- Job: guide two jaw sliders past a pinion, at the front of a gripper
- Datum: centre of the front face; X along the jaws, Z to the rear
- Sliders, at Y ±10.5: head 11 x 5.95, underside at Z 3.525; neck 5.45 wide, leaving through the front. They are 36 long and run between X -30 and 30, with 0.02 play wanted
- Pinion on the axis: 12 outside diameter, Z 4 to 13; its shaft ends in a bush 5.5 x 3 with a flange 9.5 x 0.75, seated at Z 2.5
- Drive plate behind, at Z 15: M3 threads at X ±10.5 and ±17.5, dowels 3 mm at X ±24.5 standing out 7, all on Y 0
- Two 4 mm stop pins at X 0, Y ±10.5, entering the slots from the rear
- Outline 60 x 40
- Loads: 160 N at each slider end; 325 N on the bush; 473 N on one stop
- Greased, dry indoor use
- 1,000 a year

Sliding steel needs a hard, light partner. The block is milled from 7075 and hard-anodised to 30 µm; the strong alloy backs the thin coat.

The T-slots run right through, so a cutter passes from end to end. Their heads are 11.5 x 6 mm and their necks 5.5 mm, with lips 3.5 mm thick. The slider is guided sideways by its neck and vertically by its head. Of the 0.05 mm of play cut, the coat takes 0.03. Chamfered mouths and lip edges let the sliders in without scraping.

Between the slots stands a web 9.5 mm wide, which holds the four screws with their 6 mm counterbores. The 13 mm pinion pocket breaks 1.75 mm into each slot, and there the teeth meet the racks. Its floor, at 2.5 mm, seats the bush.

The stop pins are pressed through 5.5 mm of metal above the slots. The dowel holes are 3.02 mm, a free fit, so the block lifts off for repair. The coat would close them to 2.99 mm, too tight for the dowels, so they are plugged while the block is anodised, and so are the stop pins' holes and the bush's seat.

The model, in CadQuery:

```python
"""Guide block."""

import math
import cadquery as cq

CLEARANCE = {2: 2.2, 2.5: 2.9, 3: 3.4}
COUNTERBORE = {2.5: (5, 2.6), 3: (6, 3.2)}
DRILL_POINT = 140
LEAD_IN = 0.3  # chamfer of bores, slot mouths and lip edges
MOUTH = 0.25  # chamfer of the pin holes
DOWEL_SLIP = 3.02
WIDTH, DEPTH = 60, 40
CORNER_CHAMFER, CORNER_BLEND = 2.5, 1
BLOCK_H = 15
END_CHAMFER, SEAM_CHAMFER = 0.5, 0.25
SLOT_Y = 10.5
SLOT_W, SLOT_H, NECK_W, LIP_H = 11.5, 6, 5.5, 3.5
STOP_PIN_PRESS = 3.98
PINION_POCKET_D, POCKET_FLOOR = 13, 2.5  # POCKET_FLOOR: above the block's face
TIP_BUSH = (4, 5.5, 3)
BLOCK_SCREWS_X, BLOCK_COUNTERBORE = (10.5, 17.5), 4
BLOCK_DOWEL_X = 24.5
BLOCK_DOWEL_HOLE = 8.5


def t_slot(y, growth=0):
    """A slider's slot, across y and up from the block's face."""
    neck, head = NECK_W / 2 + growth, SLOT_W / 2 + growth
    half = [(neck, -1), (neck, LIP_H - growth), (head, LIP_H - growth), (head, LIP_H + SLOT_H + growth)]
    return [(y + u, z) for u, z in half] + [(y - u, z) for u, z in reversed(half)]


BLOCK_SCREWS = sorted((s * x, 0) for x in BLOCK_SCREWS_X for s in (-1, 1))
BLOCK_DOWELS = [(-BLOCK_DOWEL_X, 0), (BLOCK_DOWEL_X, 0)]
STOP_PINS = [(0, -SLOT_Y), (0, SLOT_Y)]

block = (
    cq.Workplane("XY")
    .box(WIDTH, DEPTH, BLOCK_H, centered=(True, True, False))
    .edges("|Z").chamfer(CORNER_CHAMFER)
    .edges("|Z").fillet(CORNER_BLEND)
    .faces("<Z").edges().chamfer(END_CHAMFER)
    .faces(">Z").edges().chamfer(SEAM_CHAMFER)
)

for y in (-SLOT_Y, SLOT_Y):
    block = block.cut(cq.Workplane("YZ").polyline(t_slot(y)).close().extrude(WIDTH / 2, both=True))
    for end in (-1, 1):  # lead-ins
        lead_in = (
            cq.Workplane("YZ", origin=(end * (WIDTH / 2 - LEAD_IN), 0, 0))
            .polyline(t_slot(y)).close()
            .workplane(offset=end * LEAD_IN)
            .polyline(t_slot(y, LEAD_IN)).close()
            .loft(ruled=True)
        )
        block = block.cut(lead_in)

# breaks the lips' edges
block = block.cut(
    cq.Workplane("YZ")
    .pushPoints([(-SLOT_Y, LIP_H), (SLOT_Y, LIP_H)])
    .polygon(4, NECK_W + 2 * LEAD_IN)
    .extrude(WIDTH / 2, both=True)
)

# pinion pocket and bush seat
block = (
    block.faces(">Z").workplane(origin=(0, 0, BLOCK_H))
    .cskHole(PINION_POCKET_D, PINION_POCKET_D + 2 * LEAD_IN, 90, BLOCK_H - POCKET_FLOOR)
    .faces(">Z").workplane(offset=POCKET_FLOOR - BLOCK_H, origin=(0, 0, BLOCK_H))
    .cskHole(TIP_BUSH[1], TIP_BUSH[1] + 2 * LEAD_IN, 90, POCKET_FLOOR)
)

# stop pins
block = (
    block.faces(">Z").workplane(origin=(0, 0, BLOCK_H))
    .pushPoints(STOP_PINS)
    .cskHole(STOP_PIN_PRESS, STOP_PIN_PRESS + 2 * MOUTH, 90, BLOCK_H - LIP_H - SLOT_H)
)

# blind dowel holes, ending in the drill's point
dowel_r = DOWEL_SLIP / 2
dowel_hole = (
    cq.Workplane("XZ", origin=(0, 0, BLOCK_H))
    .polyline([
        (0, 0),
        (dowel_r + MOUTH, 0),
        (dowel_r, -MOUTH),
        (dowel_r, -BLOCK_DOWEL_HOLE),
        (0, -BLOCK_DOWEL_HOLE - dowel_r / math.tan(math.radians(DRILL_POINT / 2))),
    ])
    .close()
    .revolve(360, (0, 0), (0, 1))
)
for x, y in BLOCK_DOWELS:
    block = block.cut(dowel_hole.translate((x, y, 0)))

# screws, counterbored from the underside
block = (
    block.faces("<Z").workplane(origin=(0, 0, 0))
    .pushPoints(BLOCK_SCREWS)
    .cboreHole(CLEARANCE[3], COUNTERBORE[3][0], BLOCK_COUNTERBORE)
)

result = block
```
